A carriage on a track trails a 7 mm supply cable, which a reel lays down and picks up as it passes. This piece holds the cable off the ground between two steel sleepers. Each sleeper has two pilot holes for 4.2 mm tapping screws, 20 mm apart across the track; the two pairs are 1,822 mm apart along it. Take the first pair as zero along and the sleepers' top as zero in height. An inlet box, 36 mm wide and 34 mm long, is screwed on 101 mm along, by two tapping screws at 12.5 mm across, 79 mm along and at -12.5 mm across, 123 mm along. The reel passes 40 mm up. Rain and sand fall in. Nobody should step on it. 1,000 are made a year.

A flat steel strip over 1,822 mm would sag by nearly 180 mm. Folded into a trough 34 mm wide and 20 mm deep, 2 mm sheet has about 5,460 mm⁴ and sags about 2 mm under itself and the cable, with the flat ends counted. The walls also guide the cable in a channel 30 mm wide inside.

The ends stay flat for the screws. Next to them the strip is cranked up by 9 mm at 30°. The walls' top is then 29 mm above the sleepers, 11 mm below the reel. At the inlet's end the strip is 50 mm wide and has no walls, so the box sits flat on it, with two 3.3 mm pilot holes.

An 8 mm hole in the middle, where the sag is deepest, drains it. S235 is cheap and is hot-dip galvanised after folding, which covers the cut edges too. A person's weight would bend the trough for good.

The two screw holes at the inlet's end are round, 4.5 mm for a 4.2 mm screw. With round holes at both ends the strip would have 0.3 mm of play, while welded sleepers and a cranked strip can easily differ by 1 mm over 1,822 mm: the screws could miss the second sleeper's pilot holes by 0.7 mm. So the two holes at the end away from the inlet are slots, 4.5 mm wide and 8.5 mm long, that run along the strip. They take up 2 mm either way.

The part in build123d (millimetres):

```python
"""Cable strip. A trough, into which the reel lays the carriage's cable; its flat ends are cranked down onto the sleepers.

Y runs along the strip from its end, so the first pair of screw holes, the brief's zero, lies at Y = 14. Z = 0 is the sleepers' top.
"""

from math import radians, tan
from build123d import *

CLEAR = {3: 3.4, 4: 4.5, 5: 5.5, 6: 6.6, 8: 9}  # ISO 273 clearance holes
TAPPING_PILOT = 3.3  # for 4.2 tapping screws
TRACK_L = 1870
STRIP_W, STRIP_NARROW, STRIP_WIDE_L, STRIP_T, STRIP_IN, STRIP_HOLES = 50, 34, 146, 2, 10, (20, 14)
STRIP_ADJUST = 4  # slots at the end away from the inlet take up the sleepers' and the cranks' tolerance
CRANK_AT, CRANK_ANGLE, CRANK_RISE = 32, 30, 9
TROUGH_H, TROUGH_RELIEF, TROUGH_TAIL, TROUGH_DRAIN = 20, 4, 70, 8
INLET_Y = 115
INLET_SCREWS = (25, 44)
Y = Vector(0, 1, 0)
Z = Vector(0, 0, 1)
SIDES = (-1, 1)


def folded(plane, t, *corners):
    """The section of sheet t thick that is bent at an inside radius of t, from the corners of its middle line."""
    with BuildSketch(plane) as section:
        with BuildLine():
            FilletPolyline(*corners, radius=1.5 * t)
        trace(line_width=t)
    return section.sketch


def front(y=0):
    """A sketch plane with X to the right and Z up, which looks toward -Y."""
    return Plane.XZ.offset(-y)


STRIP_L, CRANK_RUN = TRACK_L - 2 * STRIP_IN, CRANK_RISE / tan(radians(CRANK_ANGLE))


def strip_screws(length=STRIP_L):
    return [(s * STRIP_HOLES[0] / 2, y) for s in SIDES for y in (STRIP_HOLES[1], length - STRIP_HOLES[1])]


TROUGH_FROM, TROUGH_TO = STRIP_WIDE_L + TROUGH_RELIEF, STRIP_L - TROUGH_TAIL
INLET_EARS = [(-s * INLET_SCREWS[0] / 2, s * INLET_SCREWS[1] / 2) for s in SIDES]


def strip_outline(gain=0):
    """The strip without the trough's walls. gain: by how much each crank lengthens the blank."""
    floor, length = STRIP_NARROW - 4 * STRIP_T, STRIP_L + 2 * gain
    with BuildSketch() as outline:
        RectangleRounded(STRIP_W, STRIP_WIDE_L + gain, 4, align=(Align.CENTER, Align.MIN))
        Rectangle(floor, length, align=(Align.CENTER, Align.MIN))
        with Locations((0, length)):
            RectangleRounded(STRIP_NARROW, TROUGH_TAIL - TROUGH_RELIEF + gain, 3, align=(Align.CENTER, Align.MAX))
        with Locations(*strip_screws(length)[::2]):  # at the inlet's end
            Circle(CLEAR[4] / 2, mode=Mode.SUBTRACT)
        with Locations(*strip_screws(length)[1::2]):  # at the other end
            SlotCenterToCenter(STRIP_ADJUST, CLEAR[4], rotation=90, mode=Mode.SUBTRACT)
        with Locations(*[(x, INLET_Y + y + gain) for x, y in INLET_EARS]):
            Circle(TAPPING_PILOT / 2, mode=Mode.SUBTRACT)
        with Locations((0, length / 2)):
            Circle(TROUGH_DRAIN / 2, mode=Mode.SUBTRACT)
    return outline.sketch


t = STRIP_T
wall, low, top = (STRIP_NARROW - t) / 2, CRANK_RISE + t / 2, CRANK_RISE + TROUGH_H
end = [(0, t / 2), (CRANK_AT, t / 2), (CRANK_AT + CRANK_RUN, low)]
with BuildPart() as strip:
    extrude(folded(Plane.YZ, t, *end, *[(STRIP_L - y, z) for y, z in reversed(end)]), STRIP_W, both=True)
    extrude(strip_outline(), top, dir=Z, mode=Mode.INTERSECT)
    extrude(folded(front(TROUGH_FROM), t, (-wall, top), (-wall, low), (wall, low), (wall, top)), TROUGH_TO - TROUGH_FROM, dir=Y)
    with Locations((0, STRIP_L / 2, CRANK_RISE + t)):
        Hole(TROUGH_DRAIN / 2, t)

result = strip.part
```
